In a small toy gearbox, this wheel takes power from a pinion and hands it to a sliding clutch plate. It turns with its 2 mm steel shaft, which is knurled where the wheel sits, at about 360 rpm in grease.

Call the face toward the clutch plate 0 and measure away from the plate. The PA6 pinion has 10 teeth, module 0.5, 20°, shifted out by 0.3 module; it lies 12.5 mm off and spans 0 to 4.6. The ratio is 4:1. From 4.6 to 7.6, a larger gear beside that pinion reaches to 4.7 mm from your axis. The shaft's bearing begins at 8.

The plate drives through two pins, 2.2 mm thick at 6.3 mm radius, which reach to 2.4 and slide 0.6 further when the clutch slips. A spring, 4.6 mm inside, pushes on face 0 with 3 N. Slip torque is 12.5 mN m, perhaps 17. One per toy, 200,000 toys.

Four to one on a 10-tooth pinion means 40 teeth. They are shifted inward by 0.3 module to keep the 12.5 mm centre distance, with 0.1 mm of backlash. Even at 17 mN m the tooth force is only 17 / 10 = 1.7 N, so a 3 mm face in acetal is ample, and acetal runs well on the PA6 pinion.

The plate's pins pass two 2.5 mm holes in a web 1.6 mm thick. A recess behind the web gives their tips room, and at full slip they end level with the rim.

The 5 mm hub passes the neighbouring gear with 2.2 mm to spare and ends at 7.7, just short of the bearing. Its 1.98 mm bore is pressed on the knurl and resists the spring. A 4.2 mm pilot centres the spring. Teeth and hub are moulded in one half of the tool, which keeps them concentric; the gate is on the web.

The model, in FreeCAD:

```python
"""Clutch wheel."""

import math
import FreeCAD as App
import Part
from FreeCAD import Vector

DRAFT = 1
LEAD_IN = 0.3
MODULE, SHIFT, BACKLASH, PRESSURE_ANGLE = 0.5, 0.3, 0.1, 20
PINION_TEETH = 10
WHEEL_TEETH = 40
BOX_BEARING = 15
KNURL_FIT_D = 1.98
GEAR_FACE, GEAR_WEB, HUB_D = 3, 1.6, 5
CLUTCH_X = 7
DOG_PIN_D = 2.2
DOG_PIN_R = 6.3
SPRING_PILOT = (4.2, 1.5)


def lean(length, angle=DRAFT):
    return abs(length) * math.tan(math.radians(angle))


def peg(at, z0, z1, d, draft=0.0):
    """A round along Z, d across at z0, that widens toward z1 by its draft."""
    base, axis, length = Vector(at[0], at[1], z0), Vector(0, 0, z1 - z0), abs(z1 - z0)
    if draft:
        return Part.makeCone(d / 2, d / 2 + lean(length, draft), length, base, axis)
    return Part.makeCylinder(d / 2, length, base, axis)


def mouth(at, z, way, d):
    """The lead-in chamfer of a hole that starts at z and runs along way."""
    return peg(at, z + way * LEAD_IN, z - way * LEAD_IN, d, 45)


def teeth(count, z0, z1):
    """Involute teeth, the first on X. Pinions are shifted outward, wheels inward; the backlash comes off the wheel."""
    is_pinion, angle = count == PINION_TEETH, math.radians(PRESSURE_ANGLE)
    shift, pitch = SHIFT if is_pinion else -SHIFT, MODULE * count / 2
    base, root, tip = pitch * math.cos(angle), pitch - MODULE * (1.25 - shift), pitch + MODULE * (0.95 + shift)
    thick = MODULE * (math.pi / 2 + 2 * shift * math.tan(angle)) - (0 if is_pinion else BACKLASH)

    def flank(r, tooth, way):
        roll = math.acos(min(base / r, 1))
        turn = 2 * math.pi * tooth / count + way * (thick / 2 / pitch + math.tan(angle) - angle - math.tan(roll) + roll)
        return Vector(r * math.cos(turn), r * math.sin(turn), z0)

    radii, edges = [max(base, root) + (tip - max(base, root)) * share for share in (0, 0.4, 1)], []
    for k in range(count):
        if base > root:
            edges.append(Part.makeLine(flank(root, k, -1), flank(base, k, -1)))
        edges.append(Part.Arc(*[flank(r, k, -1) for r in radii]).toShape())
        edges.append(Part.makeLine(flank(tip, k, -1), flank(tip, k, 1)))
        edges.append(Part.Arc(*[flank(r, k, 1) for r in reversed(radii)]).toShape())
        if base > root:
            edges.append(Part.makeLine(flank(base, k, 1), flank(root, k, 1)))
        edges.append(Part.makeLine(flank(root, k, 1), flank(root, k + 1, -1)))
    return Part.Face(Part.Wire(edges)).extrude(Vector(0, 0, z1 - z0))


def wheel_recess(count, hub, top):
    """Cores a wheel out to its web."""
    z0 = top - GEAR_FACE + GEAR_WEB
    return peg((0, 0), z0, top + 1, MODULE * (count - 8.5)).cut(peg((0, 0), z0, top + 1, hub))


def shaft_bore(z0, z1, d):
    return [peg((0, 0), z0, z1, d), mouth((0, 0), z0, 1, d), mouth((0, 0), z1, -1, d)]


length = BOX_BEARING - CLUTCH_X - 0.3
wheel = teeth(WHEEL_TEETH, 0, GEAR_FACE).cut(wheel_recess(WHEEL_TEETH, HUB_D, GEAR_FACE))
wheel = wheel.fuse(peg((0, 0), GEAR_FACE, length, HUB_D, -DRAFT))
wheel = wheel.fuse(peg((0, 0), 0, -SPRING_PILOT[1], SPRING_PILOT[0], -DRAFT)).removeSplitter()
for tool in shaft_bore(-SPRING_PILOT[1], length, KNURL_FIT_D):
    wheel = wheel.cut(tool)
for turn in (45, 225):
    at = (DOG_PIN_R * math.cos(math.radians(turn)), DOG_PIN_R * math.sin(math.radians(turn)))
    wheel = wheel.cut(peg(at, -1, GEAR_FACE + 1, DOG_PIN_D + 0.3))

result = wheel.removeSplitter()
Part.show(result)
```
